- One cover design closes both ends of a rodless air cylinder and bolts it down. Positions: (across, up) from centreline and base; depth from the outer face.
- Barrel, at depth 15.5: oval bore 25.5 x 14 mm, axis 14.5 up, 1.5 mm gasket cord; M4 threads at (±18.25, 15.5), (4.5, 4.5); passages at (±17.5, 5.5), each sealed by a 3.5 x 1 mm O-ring. The left takes this chamber's air away, the right brings the other's.
- Cushion ring on the bore's axis, 4.46 mm shank; M3 bypass needle with 1.8 x 1.1 mm O-ring and 1 mm stop pin; 2.5 mm sealing ball.
- Bands at heights 21.5 to 24.1, clamped by a 9.3 mm tongue, a plate and M2.5 screws.
- M5 ports, sides and end. M4 mounting from above: ±11.5, depth 4.5.
- An 8 mm absorber passes over at (-20.5, 27).
- 12 bar test. 6,000 a year. Our saw holds nothing shorter than half its profile's width.

With both chambers at 12 bar, the air in the bore and in the two 5.6 mm O-ring seats pushes the cover off with 1.2 x (315 + 2 x 24.6) = 437 N, mostly on the two upper M4 screws. Aluminium 6063-T6 carries that easily. The outline is extruded; spigot, pockets and holes are machined. With its spigot the cover is 19.5 mm long, less than half its 53 mm width, so it is sawn longer and faced down.

The top slopes at 15° and passes about 1.9 mm under the absorber. Only a 14 mm boss rises to 27.5 mm, which leaves 2.4 mm of metal over the band tunnel for the set screws.

Side drillings meet below the cushion ring's axis. A riser from the base joins them to its airway, and the ball shuts the mouth. The left end port joins its passage to these drillings, the right one does not, so the same cover turned round suits the other end.

The gasket groove squeezes the cord by 23%. The low screw's counterbore is open below, where a closed one would leave a 0.5 mm skin.

CAD program (CadQuery, mm):

```python
"""Head cover."""

from math import radians, tan
import cadquery as cq

SIDES = (-1, 1)
EDGE_R = 0.4  # corners of the extrusions
COVER_L, COVER_W, COVER_H, COVER_SHOULDER, BOSS_W, BOSS_R = 15.5, 53, 27.5, 20.8, 14, 1.2
SCREWS = [(-18.25, 15.5), (18.25, 15.5), (4.5, 4.5)]
HEAD_SEAT_D, HEAD_SEAT = 8, 4.2  # counterbore for ISO 4762 M4
MOUNT_X, MOUNT_Y, MOUNT_SEAT_Z = 11.5, 4.5, 22
END_PORT_X, END_PORT_Z, SIDE_PORT_Y, SIDE_PORT_Z = 17.5, 6.5, 10, 10
PORT_THREAD = 5.5
PORT_DEPTH = 6.7
CROSSING_DEPTH = 11.5
WINDOW_W, WINDOW_H, WINDOW_R, WINDOW_Z = 12, 8, 1.7, 21.7
WINDOW_DEPTH, TUNNEL_W, TUNNEL_H, TUNNEL_R = 3.5, 11.8, 3.6, 1.25
SET_SCREW_YS = (6, 11)
SPIGOT_L = 4
SPIGOT_PLAY = 0.2
GASKET_GROOVE_W = 2
GASKET_DEPTH = 1.15
AIRWAY_D = 3
PASSAGE_Z = 5.5
O_RING_SEAT = 0.75
RISER_D = 2.35
BYPASS_Z = 13.1
CUSHION_SEAT_D = 4.5
CUSHION_SEAT = 6
NEEDLE_X = -10.5
NEEDLE_Y = 11
NEEDLE_Z = 23.1
NEEDLE_D = 3.7
NEEDLE_MOUTH_D = 4.2
NEEDLE_WAIST = (1, 3.4)
NEEDLE_SEAT_D = 1.5
NEEDLE_LEAD_Z, NEEDLE_TAP_Z, NEEDLE_SEAT_Z, NEEDLE_LIFT = 20.5, 16.9, 12.3, 1
STOP_PIN_D = 1
STOP_PIN_X = NEEDLE_X - 1.6
STOP_PIN_DEPTH = 6.7
STOP_PIN_Z = NEEDLE_Z - NEEDLE_WAIST[1] + NEEDLE_LIFT + STOP_PIN_D / 2
SHOULDER_X = 21
ROOF_ANGLE = 15
BORE_W, BORE_H, BORE_Z = 25.5, 14, 14.5  # oval of 315 mm2
BORE_TOP = BORE_Z + BORE_H / 2
UP, DOWN, BACK, FRONT, RIGHT, LEFT = (0, 0, 1), (0, 0, -1), (0, 1, 0), (0, -1, 0), (1, 0, 0), (-1, 0, 0)
SPIGOT_Y = COVER_L + SPIGOT_L
NEEDLE_MOUTH_Z = NEEDLE_Z + 1.2


def drilled(at, along, d, depth, tap=0, thread=0, sink=0, point=118):
    """What the drill, tap and countersink take away at each place."""
    r, major = d / 2, (tap or d) / 2
    wall = [(sink / 2, 0), (major, sink / 2 - major)] if sink else [(major, 0)]
    depth = max(depth, thread + 0.1)
    wall += [(major, thread), (r, thread)] if tap else []
    profile = [(0, 0), *wall, (r, depth), (0, depth + r / tan(radians(point / 2)))]
    hole = cq.Workplane("XZ").polyline(profile).close().revolve(360, (0, 0), (0, 1)).val()
    return [hole.moved(cq.Plane(origin=p, normal=along).location) for p in at]


COVER_HOLES = {
    "screw holes": drilled([(x, 0, z) for x, z in SCREWS], BACK, 4.5, COVER_L + 0.2),
    "screw seats": drilled([(x, 0, z) for x, z in SCREWS], BACK, HEAD_SEAT_D, HEAD_SEAT, point=180),
    # Ports M5 x 0.8 to ISO 261. The through end port feeds the far chamber by the barrel's passage, the other three the near one.
    "own end port": drilled([(-END_PORT_X, 0, END_PORT_Z)], BACK, 4.2, CROSSING_DEPTH, 5, PORT_THREAD, 6),
    "through end port": drilled([(END_PORT_X, 0, END_PORT_Z)], BACK, 4.2, PORT_DEPTH, 5, PORT_THREAD, 6),
    "left port": drilled([(-COVER_W / 2, SIDE_PORT_Y, SIDE_PORT_Z)], RIGHT, 4.2, CROSSING_DEPTH, 5, PORT_THREAD, 6),
    "right port": drilled([(COVER_W / 2, SIDE_PORT_Y, SIDE_PORT_Z)], LEFT, 4.2, PORT_DEPTH, 5, PORT_THREAD, 6),
    "mounting seats": drilled([(s * MOUNT_X, MOUNT_Y, COVER_H) for s in SIDES], DOWN, 7.5, COVER_H - MOUNT_SEAT_Z, point=180),
    "mounting holes": drilled([(s * MOUNT_X, MOUNT_Y, MOUNT_SEAT_Z) for s in SIDES], DOWN, 4.5, MOUNT_SEAT_Z + 0.2),
    "set screws": drilled([(0, y, COVER_H) for y in SET_SCREW_YS], DOWN, 2.05, 4.8, 2.5, 4, 3.3),
    "passages": drilled([(s * END_PORT_X, COVER_L, PASSAGE_Z) for s in SIDES], FRONT, AIRWAY_D, 9),
    "O-ring seats": drilled([(s * END_PORT_X, COVER_L, PASSAGE_Z) for s in SIDES], FRONT, 5.6, O_RING_SEAT, point=180),
    "left gallery": drilled([(-COVER_W / 2, SIDE_PORT_Y, SIDE_PORT_Z)], RIGHT, AIRWAY_D, COVER_W / 2 + 0.5),
    "right gallery": drilled([(COVER_W / 2, SIDE_PORT_Y, SIDE_PORT_Z)], LEFT, AIRWAY_D, COVER_W / 2 + 0.5),
    "riser": drilled([(0, SIDE_PORT_Y, 0)], UP, RISER_D, BORE_Z),  # shut by a ball
    "ring seat": drilled([(0, SPIGOT_Y, BORE_Z)], FRONT, CUSHION_SEAT_D, CUSHION_SEAT + 0.3, point=180),
    "ring seat pilot": drilled([(0, SPIGOT_Y, BORE_Z)], FRONT, CUSHION_SEAT_D - 0.2, CUSHION_SEAT + 1),
    "ring airway": drilled([(0, SPIGOT_Y, BORE_Z)], FRONT, AIRWAY_D, 11),
    "bypass": drilled([(NEEDLE_X + 0.7, SPIGOT_Y, BYPASS_Z)], FRONT, 1.5, SPIGOT_Y - NEEDLE_Y),
    "needle bore": drilled([(NEEDLE_X, NEEDLE_Y, NEEDLE_MOUTH_Z)], DOWN, NEEDLE_D + 0.1, NEEDLE_MOUTH_Z - NEEDLE_TAP_Z, point=180),
    "needle mouth": drilled([(NEEDLE_X, NEEDLE_Y, NEEDLE_MOUTH_Z)], DOWN, NEEDLE_MOUTH_D, NEEDLE_MOUTH_Z - NEEDLE_LEAD_Z),  # leads the O-ring in
    "needle thread": drilled([(NEEDLE_X, NEEDLE_Y, NEEDLE_TAP_Z)], DOWN, 2.5, NEEDLE_TAP_Z - NEEDLE_SEAT_Z, 3, 3.8),
    "needle seat": drilled([(NEEDLE_X, NEEDLE_Y, NEEDLE_SEAT_Z)], DOWN, NEEDLE_SEAT_D, 2),
    "stop pin hole": drilled([(STOP_PIN_X, COVER_L, STOP_PIN_Z)], FRONT, STOP_PIN_D, STOP_PIN_DEPTH),
}


def across(y, x=0, z=0):
    """The plane of a cross-section; it faces the front."""
    return cq.Workplane("XZ", origin=(x, y, z))


def roof(x):
    """The point of the sloping roof at x."""
    return x, COVER_SHOULDER + (SHOULDER_X - x) * tan(radians(ROOF_ANGLE))


def both_sides(half):
    return half + [(-x, z) for x, z in reversed(half)]


half = [(COVER_W / 2, 0), (COVER_W / 2, COVER_SHOULDER), roof(SHOULDER_X), roof(BOSS_W / 2), (BOSS_W / 2, COVER_H)]
cover = (
    across(0)
    .polyline(both_sides(half))
    .close()
    .extrude(-COVER_L)
    .edges("|Y")
    .filter(lambda e: abs(e.Center().z - roof(BOSS_W / 2)[1]) < 0.01)
    .fillet(BOSS_R)
    .edges("|Y")
    .filter(lambda e: abs(e.Center().x) > SHOULDER_X + 1 or e.Center().z > COVER_H - 0.1)
    .fillet(EDGE_R)
)

spigot = across(COVER_L, z=BORE_Z).slot2D(BORE_W - 2 * SPIGOT_PLAY, BORE_H - 2 * SPIGOT_PLAY).extrude(-SPIGOT_L)
cover = cover.union(spigot).faces(">Y").edges().chamfer(0.2)

groove = (
    across(COVER_L + SPIGOT_L / 2, z=BORE_Z)
    .slot2D(BORE_W, BORE_H)
    .slot2D(BORE_W - 2 * GASKET_DEPTH, BORE_H - 2 * GASKET_DEPTH)
    .extrude(GASKET_GROOVE_W / 2, both=True)
)
window = across(0, z=WINDOW_Z).rect(WINDOW_W, WINDOW_H).extrude(-WINDOW_DEPTH).edges("|Y").fillet(WINDOW_R)
tunnel = across(0, z=BORE_TOP + TUNNEL_H / 2).rect(TUNNEL_W, TUNNEL_H).extrude(-COVER_L).edges("|Y").fillet(TUNNEL_R)
# the low screw's seat is open below
low_seat = (
    across(0, x=SCREWS[2][0], z=SCREWS[2][1] - HEAD_SEAT_D / 2)
    .rect(HEAD_SEAT_D, HEAD_SEAT_D)
    .extrude(-HEAD_SEAT)
)
cover = cover.cut(groove).cut(window).cut(tunnel).cut(low_seat)

holes = [hole for group in COVER_HOLES.values() for hole in group]
result = cq.Workplane(obj=cover.val().cut(*holes).clean())
```
